This is the outer cover of a sampler's base, 600 a year, wiped daily and splashed with dilute acid. Origin on the tray's axis at bench level, y to the rear.

Six pillars end at z = 99, at (±78, ±78) and (±94, 344), and take M4 screws from above. A turntable of 272 diameter turns above z = 104; only its 3 mm rim and some bosses within 66 of its axis reach that low, and over the pillars' screw heads it is hollow up to z = 107. The tray's underside is at 114. The drive, 116 wide and from y = -112 to 40, must lift out upward. The tower's steel frame passes through at x = ±92, y = 246 to 328, and the tower's shell stands round it.

Under (0, 168) a magnet disc of 39 diameter spins with its top at z = 105. Its plate hangs by 2.9 tapping screws at (±38, 168), top face at z = 90. Rear sockets fill x = ±61, z = 15 to 79, on the plane y = 376. They sit on the upturned end of the steel floor plate, which closes x = ±72 up to z = 88; the plate itself lies at z = 8 to 10, inside the skirt, and carries the pillars. A rocker switch needs 12.9 x 19.3 at x = 82, z = 46.

People lift the loaded machine, 150 N, by the skirt.

I mould it in ABS with a 3 mm wall: one piece gives the smooth outside, the bosses and the spill rims. The sides lean 3.5° for release, and the foot flares into a skirt. Lifting puts 150 / 6 = 25 N on each pillar screw if they share evenly.

The deck lies at z = 102, 2 below the turntable. The magnets stand higher than that, so a hump of 61 diameter rises to z = 110. It clears the turntable's edge by 1.8, the tray by 4 and the magnets by 2.

The drive's opening is 122 x 156 with a 1 mm rim, and the turntable covers it. The tower's opening is 192 x 92 with a 5 mm rim that stands inside the tower's shell, so liquid on the deck can't run in.

The socket notch is open below and its sides lean 3°, so the mould's two halves form it. Only the switch hole needs a slide. The sprue sits on the hump, hidden by the tray.

The part in CadQuery (millimetres):

```python
"""Base shell."""

import math
import cadquery as cq

WALL = 3
THIN_WALL = 2.5
DRAFT = 1
SHUT_OFF = 3
SHEET = 2
SEAM = 0.2
CLEAR = {2.2: 2.6, 2.9: 3.3, 3: 3.4, 4: 4.5, 4.2: 4.6, 6: 6.6}  # screw: clearance hole
PILOT = {2.2: 1.7, 2.9: 2.3, 4.2: 3.3}  # tapping screw: pilot hole
BOSS_D = 6.4
FOOT_H = 8
DRUM_R, WAIST_R, PLINTH_HALF, PLINTH_SIDE_R, PLINTH_CORNER_R, BASE_REAR_Y = 146.5, 150, 125, 330, 18, 385
SKIRT_Z, SKIRT_OUT, DECK_Z, BASE_DRAFT, BASE_EDGE_R = 20, 6.5, 102, 3.5, 11
HUMP_D, HUMP_Z = 61, 110
DRIVE_HOLE, DRIVE_HOLE_Y = (122, 156), -36  # under the turntable: belt and drive come out through it
FRAME_HOLE, FRAME_HOLE_Y, FRAME_RIM_H = (192, 92), 288, 5  # its rim stands inside the tower's shell
PILLARS = [(s * x, y) for x, y in ((78, -78), (78, 78), (94, 344)) for s in (-1, 1)]
PORT_W, PORT_TOP_Z, PORT_Y = 136, 83, 376
ROCKER_X, ROCKER_Z, ROCKER_HOLE = 82, 46, (12.9, 19.3)
STIRRER_PLATE_Z = 88
STIRRER_BOSS_X = 38
BEAKER_R = 168
TOWER_SEAM_Y = 277


def tan(degrees):
    return math.tan(math.radians(degrees))


def level(z, y=0):
    return cq.Workplane("XY", origin=(0, y, z))


def base_plan(grow, z):
    """Drum, waist and the tower's plinth at the top of the skirt."""
    # centres of the right side's arcs; the drum's is the origin
    side_x, side_y = PLINTH_HALF - PLINTH_SIDE_R, TOWER_SEAM_Y
    to_drum, to_side = DRUM_R + WAIST_R, PLINTH_SIDE_R + WAIST_R
    span = math.hypot(side_x, side_y)
    along = (to_drum**2 - to_side**2 + span**2) / (2 * span)
    across = math.sqrt(to_drum**2 - along**2)
    waist_x = (along * side_x + across * side_y) / span
    waist_y = (along * side_y - across * side_x) / span
    to_corner = PLINTH_SIDE_R - PLINTH_CORNER_R
    corner_y = BASE_REAR_Y - PLINTH_CORNER_R
    corner_x = side_x + math.sqrt(to_corner**2 - (corner_y - side_y) ** 2)

    # where the arcs meet, from the rear to the drum
    side_r, drum_r = PLINTH_SIDE_R + grow, DRUM_R + grow
    right = [
        (corner_x, BASE_REAR_Y + grow),
        (side_x + side_r * (corner_x - side_x) / to_corner, side_y + side_r * (corner_y - side_y) / to_corner),
        (side_x + side_r * (waist_x - side_x) / to_side, side_y + side_r * (waist_y - side_y) / to_side),
        (drum_r * waist_x / to_drum, drum_r * waist_y / to_drum),
    ]
    left = [(-x, y) for x, y in right]
    plan = level(z).moveTo(*right[0]).lineTo(*left[0])
    for point in left[1:] + right[::-1]:
        plan = plan.tangentArcPoint(point, relative=False)
    return plan.close()


def base_body(inset):
    """The base's outside, or the room that lies inset within it."""
    low = FOOT_H - bool(inset)
    body = (
        base_plan((SKIRT_Z - low) * tan(BASE_DRAFT) - inset, low)
        .extrude(DECK_Z - inset - low, taper=BASE_DRAFT)
        .faces(">Z")
        .edges()
        .fillet(BASE_EDGE_R - inset)
    )
    skirt = base_plan(SKIRT_OUT - inset, low).extrude(SKIRT_Z - inset - low, taper=BASE_DRAFT)
    hump_r = HUMP_D / 2 - inset
    hump = (
        cq.Workplane("XZ", origin=(0, BEAKER_R, 0))
        .polyline([(0, DECK_Z - 5), (hump_r, DECK_Z - 5), (hump_r - 0.5, HUMP_Z - inset), (0, HUMP_Z - inset)])
        .close()
        .revolve(360, (0, 0), (0, 1))
        .faces(">Z")
        .edges()
        .fillet(4 - inset)
    )
    return body.union(skirt).union(hump)


def port_opening():
    """The notch for the rear sockets, open below."""
    half, splay = PORT_W / 2, PORT_TOP_Z * tan(SHUT_OFF)
    return (
        cq.Workplane("XZ", origin=(0, PORT_Y - 4, 0))
        .polyline([(-half - splay, 0), (half + splay, 0), (half, PORT_TOP_Z), (-half, PORT_TOP_Z)])
        .close()
        .extrude(-(BASE_REAR_Y + 50 - (PORT_Y - 4)))
        .edges("|Y and >Z")
        .fillet(8)
    )


def rocker_opening():
    return (
        cq.Workplane("XZ", origin=(ROCKER_X, BASE_REAR_Y - 2 * WALL, ROCKER_Z - 0.1))
        .rect(*ROCKER_HOLE)
        .extrude(-(50 + 2 * WALL))
    )


def drive_hole(grow):
    return cq.Sketch().rect(DRIVE_HOLE[0] + 2 * grow, DRIVE_HOLE[1] + 2 * grow).vertices().fillet(6 + grow).reset()


def frame_hole(grow):
    return cq.Sketch().rect(FRAME_HOLE[0] + 2 * grow, FRAME_HOLE[1] + 2 * grow).vertices().fillet(3 + grow).reset()


stirrer_bosses = [(x, BEAKER_R) for x in (-STIRRER_BOSS_X, STIRRER_BOSS_X)]

# both rims keep spills out
drive_rim = level(DECK_Z - 1, DRIVE_HOLE_Y).placeSketch(drive_hole(THIN_WALL)).extrude(2, taper=DRAFT)
frame_rim = (
    level(DECK_Z - 1, FRAME_HOLE_Y).placeSketch(frame_hole(THIN_WALL - SEAM)).extrude(FRAME_RIM_H + 1, taper=DRAFT)
)
shell = base_body(0).union(drive_rim).union(frame_rim).cut(base_body(WALL))

bosses = (
    level(DECK_Z - 1)
    .pushPoints(stirrer_bosses)
    .circle(BOSS_D / 2)
    .extrude(-(DECK_Z - 1 - STIRRER_PLATE_Z - SHEET), taper=DRAFT)
)
pilots = (
    level(STIRRER_PLATE_Z)
    .pushPoints(stirrer_bosses)
    .circle(PILOT[2.9] / 2)
    .extrude(DECK_Z - WALL - STIRRER_PLATE_Z)
)
shell = shell.union(bosses).cut(pilots)

drive_opening = level(DECK_Z + 2, DRIVE_HOLE_Y).placeSketch(drive_hole(0)).extrude(-6, taper=DRAFT)
frame_opening = (
    level(DECK_Z + FRAME_RIM_H, FRAME_HOLE_Y).placeSketch(frame_hole(0)).extrude(-(FRAME_RIM_H + 4), taper=DRAFT)
)
pillar_holes = level(DECK_Z - WALL).pushPoints(PILLARS).circle(CLEAR[4] / 2).extrude(WALL)
shell = (
    shell.cut(drive_opening)
    .cut(frame_opening)
    .cut(pillar_holes)
    .cut(port_opening())
    .cut(rocker_opening())
)

result = shell
```
